Wheel gearboxes hang low inside a floor grinder's frame and need protection from floor joints, steps and rubble. One guard per side, 600 a year.

Datum: the lower edge of the 15 mm steel side plate and the frame's rear face. The gearbox and its motor adapter reach 98 mm inward from the side plate. The gearbox's underside is 32 mm above the datum edge, from 129 to 13 mm ahead of the rear face. From there its rear corner slopes up to a point 2 mm ahead and 50 mm up. A removable rear plate closes the frame at the rear face. The guard must not hang below the side plate. If a wheel drops off an edge, about 1.5 kN may rest on the guard, spread over it. Dust and slurry must not collect against the gearbox.

The guard is a shelf under the gearbox, welded along the side plate, with its underside level with the plate's lower edge. It is 100 mm wide, 2 mm more than the gearbox and adapter, and 153 mm long, so it starts 24 mm ahead of the gearbox and meets rubble first.

With 1.5 kN at its middle, 50 mm out, the root sees 75 N m. Some 135 mm of weld length in 5 mm plate has 562 mm³, which gives 133 MPa in S235. That is acceptable for a rare knock.

At the rear the plate is bent up to 42 mm, with a 6 mm inner radius. This closes the corner and stiffens the shelf. The gearbox's sloping corner passes about 1.6 mm from the upstand's top edge, so it can't be much taller. The front corners have an 8 mm radius. The inner side stays open, so dirt can be washed out. It is laser-cut, with a single bend.

The model, in CadQuery:

```python
"""Drive guard.

x runs across from the middle of its width, y rearward from its front edge, and z up from the side plate's lower edge.
The frame's rear face is at y = 153. REAR_Y and GUARD_Y are measured from the centre of the grinding head."""

import cadquery as cq

REAR_Y = 618
GUARD_W, GUARD_Y, GUARD_T = 100, 465, 5

length, height = REAR_Y - GUARD_Y, 42
bend = 6 + GUARD_T  # outer bend radius

guard = (
    cq.Workplane("YZ")
    .moveTo(0, 0)
    .lineTo(length - bend, 0)
    .tangentArcPoint((length, bend), relative=False)
    .lineTo(length, height)
    .lineTo(length - GUARD_T, height)
    .lineTo(length - GUARD_T, bend)
    .tangentArcPoint((length - bend, GUARD_T), relative=False)
    .lineTo(0, GUARD_T)
    .close()
    .extrude(GUARD_W / 2, both=True)
    .edges("|Z and <Y")
    .fillet(8)
)

result = guard
```
